- A flapping blade hangs from a stiff spar and must turn 59° each way, driven only by air and inertia. This part is the hinge, and springs the blade back.
- Datum: wing root on the hinge line; x outward, y up. The wing is 14 mm long.
- The spar's plies lie above y 0.25, and include a root tang that reaches x -0.75.
- The blade's frame starts at y -0.25, with a leading edge 0.15 mm wide. One vein runs down from the root and turns outward at y -2.0. Two more leave the leading edge at x 3.5 and 9.7. All three slant at 45° and end at y -5.4, -5.6 and -3.25.
- Plies are bonded on both faces of the part.
- It beats at 330 Hz, for about 300,000 beats.
- Peak bending strain: at most 2.5%.
- 40 a year, dry air.

Repeated bending through 59° rules out a stiff sheet, so the hinge is polyimide film, cut by laser.

Spar and blade leave 0.5 mm of it bare. At 0.021 mm thick it strains by 0.0105 × 1.03 / 0.5 = 2.2%. Film of 0.05 mm would strain by 5.2% and be over thirteen times stiffer, so the blade would hardly turn.

The bare strip is unbroken over the full 14 mm, which spreads the load and leaves no inner corners where a tear could start.

The film doesn't stop at the hinge. It runs up through the spar and its tang, and down through the leading edge and all three veins as their middle layer. The plies then clamp it over their whole area, and one piece aligns spar and blade. It shows for 0.15 mm below the leading edge.

The life at 2.2% must be proved on a test strip.

The part in FreeCAD (millimetres):

```python
"""Hinge film."""

import math

import FreeCAD as App
import Part
from FreeCAD import Vector

FILM = 0.021  # guides and wing hinge: tunes the blade's pitch to the beat
LEAD_IN = 0.08
INSIDE_R = 0.1  # least inside corner of plies and films
CHEEK = 0.45  # length of a rocker
MAIN_PIVOT = 1.0
FINGER_Z = 0.4
SOCKET = 0.2  # the step in the main core on which the spar's tang stops
SPAN, WING_ROOT = 14.0, 1.5  # the root stands this far beyond the stroke pivot
HINGE_GAP = 0.5  # unbroken film: full pitch strains it by 2.2 %
EDGE, HEM = 0.15, 0.15  # width of the leading edge, and of the film that shows under it
EDGE_Y = -HINGE_GAP / 2 - EDGE
SPAR_ROOT_Y, SPAR_TIP_Y, SPAR_BLOCK_Y = 0.5, 0.4, 1.0
SPAR_BLOCK_X, SPAR_SLOPE_X = (-0.15, 0.65), 1.8
TANG_X, TANG_Y = MAIN_PIVOT / 2 + CHEEK - SOCKET - WING_ROOT, 0.75
KNEE = (0.15, -2.0)  # where the root vein turns outward
ROOT_VEIN, VEIN_ROOT, VEIN_TIP = 0.3, 0.3, 0.18  # widths
VEINS = ((3.5, -5.6), (9.7, -3.25))  # each leaves the leading edge at x and ends at y, at 45 degrees
ROOT_VEIN_END = -5.4
TIP = (13.85, -0.8)
GUSSET, ROOT_R = 0.5, 0.5


def rounded_face(corners):
    """A face from corners (x, y, radius); radius 0 leaves a corner sharp."""
    points = [Vector(x, y, 0) for x, y, _ in corners]
    bends = []
    for i, (point, (_, _, radius)) in enumerate(zip(points, corners)):
        if radius == 0:
            bends.append((point, point, point))
            continue
        back = (points[i - 1] - point).normalize()
        ahead = (points[(i + 1) % len(points)] - point).normalize()
        half = back.getAngle(ahead) / 2
        length = radius / math.tan(half)
        middle = point + (back + ahead).normalize() * (radius / math.sin(half) - radius)
        bends.append((point + back * length, middle, point + ahead * length))
    edges = []
    for i, (start, middle, end) in enumerate(bends):
        edges.append(Part.LineSegment(bends[i - 1][2], start).toShape())
        if corners[i][2] > 0:
            edges.append(Part.Arc(start, middle, end).toShape())
    return Part.Face(Part.Wire(edges))


def spar_outline():
    return [(SPAN, SPAR_TIP_Y, 0), (SPAR_SLOPE_X, SPAR_ROOT_Y, 2 * ROOT_R), (SPAR_BLOCK_X[1], SPAR_BLOCK_Y, 0), (SPAR_BLOCK_X[0], SPAR_BLOCK_Y, 0),
            (SPAR_BLOCK_X[0], TANG_Y, INSIDE_R), (TANG_X + LEAD_IN, TANG_Y, 0), (TANG_X, TANG_Y - LEAD_IN, 0),
            (TANG_X, FINGER_Z + LEAD_IN, 0), (TANG_X + LEAD_IN, FINGER_Z, 0), (0, FINGER_Z, INSIDE_R)]


def vein_end(x, y, end_y):
    return (x + y - end_y, end_y)


def vein_outline(lower_edge):
    """The leading edge, the root vein and two slanted veins."""
    root_end = vein_end(*KNEE, ROOT_VEIN_END)
    inner_knee = (KNEE[0] + ROOT_VEIN * 0.75, KNEE[1] + ROOT_VEIN * 0.5)
    edge = [(0, -HINGE_GAP / 2, 0), (*KNEE, 0), (*root_end, 0), (root_end[0] + VEIN_TIP / 2, root_end[1] + VEIN_TIP / 2, 0),
            (*inner_knee, ROOT_R), (ROOT_VEIN, lower_edge, ROOT_R)]
    for x, end_y in VEINS:
        root = vein_end(x, EDGE_Y, lower_edge)[0]
        end = vein_end(x, EDGE_Y, end_y)
        edge += [(root - VEIN_ROOT / 2, lower_edge, ROOT_R), (*end, 0), (end[0] + VEIN_TIP / 2, end[1] + VEIN_TIP / 2, 0),
                 (root + VEIN_ROOT / 2, lower_edge, INSIDE_R)]
    edge += [(SPAN - GUSSET, lower_edge, ROOT_R), (*TIP, 0), (SPAN, EDGE_Y, 0)]
    return edge


film = rounded_face(spar_outline() + vein_outline(EDGE_Y - HEM)).extrude(Vector(0, 0, FILM))

result = film
Part.show(result)
```
